Two bearing pairs carry a boring spindle, and a lock nut clamps all their inner rings in one stack. We need the part that passes this clamping from one pair to the other. Lengths are in mm, forward from the rear pair.

- The pairs' facing inner rings stand 270 apart. Their faces are 59.8 across at the rear and 67.8 in front; standing seals begin 0.3 outside their edges, 0.5 behind the faces, and mustn't be touched.
- The spindle inside is ground to 53.99 from 2 to 22 and to 60.003 from 250 onward. Between these it measures 53.
- The housing around it stands still, with a bore of at least 79.
- It turns with the spindle at 4,000 rpm and must not shake.
- The spindle's nose has to run true within 0.004, so the rings mustn't be tilted.
- The room is dry and closed.
- 40 a year.

If the end faces weren't parallel, the lock nut would bend the spindle and tilt the rings. The sleeve is therefore turned from C45 tube, honed, and then ground and lapped at its ends until they are parallel within 0.004 mm.

To run without shaking it must sit centrally. It rests on the spindle's two ground seats, with bores of 54 mm at the rear and 60.01 mm in front, which leaves only 0.01 to 0.04 mm of play. The larger bore is 22 mm deep and so clears the end of the front seat by 2 mm. The finished sleeve is balanced.

The outside is 70 mm, which gives an 8 mm wall over most of the length and 4.5 mm of air to the housing. At the rear it tapers to 60 mm, and in front a chamfer brings the face down to 67 mm, so that both ends stay clear of the seals.

CAD program (FreeCAD, mm):

```python
"""Spacer sleeve. Clamped between the inner rings; z = 0 on the rear pair."""

import FreeCAD as App
import Part
from FreeCAD import Vector

EDGE = 0.5  # broken edge
LEAD = 1  # lead-in
REGISTER = 0.01  # the front bore is so much wider than the front bearings' bore, to slide onto the same seat
FRONT_BEARING = (60, 85, 13, 1, 7.9, 23)  # 71912: bore, outside, width, corner, ball, balls
REAR_BEARING = (50, 80, 16, 1, 8.7, 19)  # 7010
FRONT_BORE, FRONT_W = FRONT_BEARING[0], FRONT_BEARING[2]
REAR_W = REAR_BEARING[2]
HOUSING_FRONT = 163
FRONT_CAP_SPIGOT = 7
RING_RELIEF = 2
REAR_ABUT_D = 59
SPACER_OD, SPACER_BORE, SPACER_LAND = 70, 54, 20
FRONT_PAIR_X = HOUSING_FRONT - FRONT_CAP_SPIGOT - FRONT_W  # where the two bearings of a pair meet
FRONT_SHOULDER_X = FRONT_PAIR_X - FRONT_W
REAR_PAIR_X = -156
SPACER_X = REAR_PAIR_X + REAR_W
SPACER_L = FRONT_SHOULDER_X - SPACER_X


def half_section(*corners):
    """Half the section of a turned piece. A corner is (diameter, z); a third value chamfers it."""
    points = [Vector(corner[0] / 2, 0, corner[1]) for corner in corners]
    outline = []
    for i, corner in enumerate(corners):
        point = points[i]
        if len(corner) == 3:
            for neighbour in (points[i - 1], points[(i + 1) % len(points)]):
                direction = (neighbour - point).normalize()
                outline.append(point + direction * corner[2])
        else:
            outline.append(point)
    return Part.Face(Part.makePolygon(outline + [outline[0]]))


mouth = SPACER_L - SPACER_LAND - RING_RELIEF
sleeve = half_section(
    (SPACER_BORE, 0), (REAR_ABUT_D + LEAD, 0), (REAR_ABUT_D + LEAD, RING_RELIEF), (SPACER_OD, SPACER_LAND / 2), (SPACER_OD, SPACER_L, LEAD + EDGE),
    (FRONT_BORE + REGISTER, SPACER_L, EDGE), (FRONT_BORE + REGISTER, mouth), (SPACER_BORE, mouth, LEAD),
).revolve(Vector(0, 0, 0), Vector(0, 0, 1), 360)

result = sleeve
Part.show(result)
```
